Where a servo's lead leaves its metal case, something must protect the insulation from the edge and keep tugs off the soldered ends.

- The floor is 1 mm thick and has a round-ended slot of 5.2 x 2.8 mm. Datum: the slot's centre, on the floor's outer face.
- The lead has three cores of 1.2 mm diameter, side by side along the slot.
- Inside, a wall stands 2.0 mm from the slot's long centre line, and another 3.5 mm from its centre at one end.
- It is pushed up the lead from outside after the case is closed, and must hold by itself in both directions.
- It sees hand tugs when the plug is pulled, and vibration in a dry wing.
- 3,000 a year.

The slot itself can do the gripping if the part is soft and slightly too big. The neck is 5.5 x 3.1 mm, so the slot squeezes it by 0.15 mm a side and closes the 3.6 x 1.2 mm hole on the three cores. How large a tug this holds is to be tested.

A flange on each face, 0.8 mm thick, keeps it in both directions. They reach 0.5 mm past the slot, which is little enough to fold through from outside. At 3.8 mm wide they clear the near wall by 0.1 mm. The outer rims are rounded by 0.5 mm, and the inner one leads the way in.

NBR is moulded in a two-part mould that parts under the inner flange; the outer flange is stretched out of its half.

CAD program (build123d, mm):

```python
"""Grommet."""

from build123d import *

FLOOR = 1
LEAD_D = 1.2
GROMMET_WALL, GROMMET_LIP, GROMMET_FLANGE = 0.8, 0.5, 0.8
GROMMET_SQUEEZE = 0.15  # a side; the slot closes the rubber on the lead, which relieves the soldered ends
GROMMET_L, GROMMET_W = 3 * LEAD_D + 2 * GROMMET_WALL, LEAD_D + 2 * GROMMET_WALL


def level(z):
    return Plane.XY.offset(z)


with BuildPart() as grommet:
    with BuildSketch():
        SlotOverall(GROMMET_L + 2 * GROMMET_SQUEEZE, GROMMET_W + 2 * GROMMET_SQUEEZE)
    extrude(amount=FLOOR)
    with BuildSketch(level(-GROMMET_FLANGE), level(FLOOR)):
        SlotOverall(GROMMET_L + 2 * GROMMET_LIP, GROMMET_W + 2 * GROMMET_LIP)
    extrude(amount=GROMMET_FLANGE)
    ends = grommet.edges().group_by(Axis.Z)
    fillet(ends[0] + ends[-1], GROMMET_LIP)
    with BuildSketch():
        SlotOverall(3 * LEAD_D, LEAD_D)
    extrude(amount=FLOOR + GROMMET_FLANGE, both=True, mode=Mode.SUBTRACT)

result = grommet.part
```
